Customers push a soft 38.1 mm hose cuff onto this connector, which then turns freely at the top of a pool cleaner and takes 100 N when the machine is hauled out by its hose. Let the bearing's thrust face be zero, outward positive: inward lies a plastic bush 15.5 mm long with a bore of 39.5 mm at its far end and 39.8 mm near the face; outward, a retaining cap has its inner face at 3.4 mm, a 47.8 mm wide room below that, and a 42.8 mm hole up to 11 mm. Two 29 mm pipes feed it in turn with leaves and grit, so it shouldn't be the narrow place. It runs wet, unlubricated and in the sun. Yearly need: 30,000.

The pull and the free turning both fall on one flange, 47.2 mm across and 2.8 mm thick. It sits between bush and cap with 0.6 mm of play. At 100 N, bending at its root is about 1 MPa. Acetal is stiff, runs well on other plastics and hardly swells in water. Plain acetal chalks and cracks in the sun, and chlorine attacks it, so this has to be a copolymer grade stabilised for sun and pool water.

The tail fits the bush with 0.25 mm a side. Beyond the cap, the hose seat tapers from 39.4 to 38.2 mm, so the cuff wedges on, helped by a chamfer at the tip. Three round rings of 42.2 mm stand below the seat, and the last one stops the cuff. The bore is 33.8 mm at its narrowest, wider than either pipe.

It is injection moulded along its axis, so no parting line crosses the running faces or the hose seat. Only the rings need a pair of jaws. The gate sits on a flat 0.6 mm deep in the flange's rim, where its scar can't rub.

CAD program (FreeCAD, mm):

```python
"""Hose spigot. z points outward; the bearing's thrust face, the brief's zero, is at z = 63.5."""

import FreeCAD as App
import Part
from FreeCAD import Vector

CEMENT = 0.1  # a small step, for draft and for picking edges; nothing is glued here
LEAD_IN = 0.6
STUB_TOP = 62
BUSH_LENGTH, BUSH_FLANGE_T = 14, 1.5
TAIL_D = 39.2
THRUST_D = 47.2
THRUST_T = 2.8
GATE_FLAT = 0.6  # on the rim of the spigot's flange; it keeps the gate's scar off the retainer
JOURNAL_D, JOURNAL_TOP = 42.2, 73.8
SPIGOT_D, SPIGOT_TIP_D, SPIGOT_TOP = 39.4, 38.2, 115  # a taper that wedges in the soft 38.1 mm cuff of a 1 1/2 in pool hose
SPIGOT_LEAD = (0.6, 1.6)  # chamfer that starts the cuff
SPIGOT_RINGS, SPIGOT_RING_T = (76.5, 83.75, 91), 2.6
SPIGOT_BORE, TAIL_BORE = 33.8, 35.2


def turned(*points):
    """A body of revolution about z, from its points as radius, z."""
    corners = [Vector(r, 0, z) for r, z in points]
    profile = Part.Face(Part.makePolygon(corners + corners[:1]))
    return profile.revolve(Vector(0, 0, 0), Vector(0, 0, 1), 360)


def spigot_ring(z):
    """A ring with a round rim, its root sunk in the spigot's wall."""
    r = SPIGOT_RING_T / 2
    root, centre = JOURNAL_D / 2 - SPIGOT_RING_T * 1.2, JOURNAL_D / 2 - r
    a, b = Vector(root, 0, z - r), Vector(centre, 0, z - r)
    c, d = Vector(centre, 0, z + r), Vector(root, 0, z + r)
    profile = Part.Wire([
        Part.LineSegment(a, b).toShape(),
        Part.Arc(b, Vector(centre + r, 0, z), c).toShape(),
        Part.LineSegment(c, d).toShape(),
        Part.LineSegment(d, a).toShape(),
    ])
    return Part.Face(profile).revolve(Vector(0, 0, 0), Vector(0, 0, 1), 360)


THRUST_Z = STUB_TOP + BUSH_FLANGE_T  # the spigot's flange runs on the bush here


def make_hose_spigot():
    end, flange_top = STUB_TOP - BUSH_LENGTH, THRUST_Z + THRUST_T
    spigot = turned(
        (TAIL_BORE / 2, end),
        (TAIL_D / 2 - CEMENT - LEAD_IN, end),
        (TAIL_D / 2 - CEMENT, end + LEAD_IN),
        (TAIL_D / 2 + CEMENT / 2, THRUST_Z),
        (THRUST_D / 2, THRUST_Z),
        (THRUST_D / 2, flange_top),
        (JOURNAL_D / 2 + CEMENT, flange_top),
        (JOURNAL_D / 2, JOURNAL_TOP),
        (SPIGOT_D / 2, JOURNAL_TOP + 1),
        (SPIGOT_D / 2, SPIGOT_RINGS[-1] + SPIGOT_RING_T),
        (SPIGOT_TIP_D / 2, SPIGOT_TOP - SPIGOT_LEAD[1]),
        (SPIGOT_TIP_D / 2 - SPIGOT_LEAD[0], SPIGOT_TOP),
        (SPIGOT_BORE / 2, SPIGOT_TOP),
    )
    roots = [e for e in spigot.Edges
             if isinstance(e.Curve, Part.Circle)
             and THRUST_Z - CEMENT < e.Curve.Center.z < flange_top + CEMENT
             and e.Curve.Radius < THRUST_D / 2 - 1]
    spigot = spigot.makeFillet(0.5, roots)
    spigot = spigot.multiFuse([spigot_ring(z) for z in SPIGOT_RINGS]).removeSplitter()
    gate = Part.makeBox(THRUST_D, 5, THRUST_T + 2,
                        Vector(-THRUST_D / 2, THRUST_D / 2 - GATE_FLAT, THRUST_Z - 1))
    return spigot.cut(gate)


result = make_hose_spigot()
Part.show(result)
```
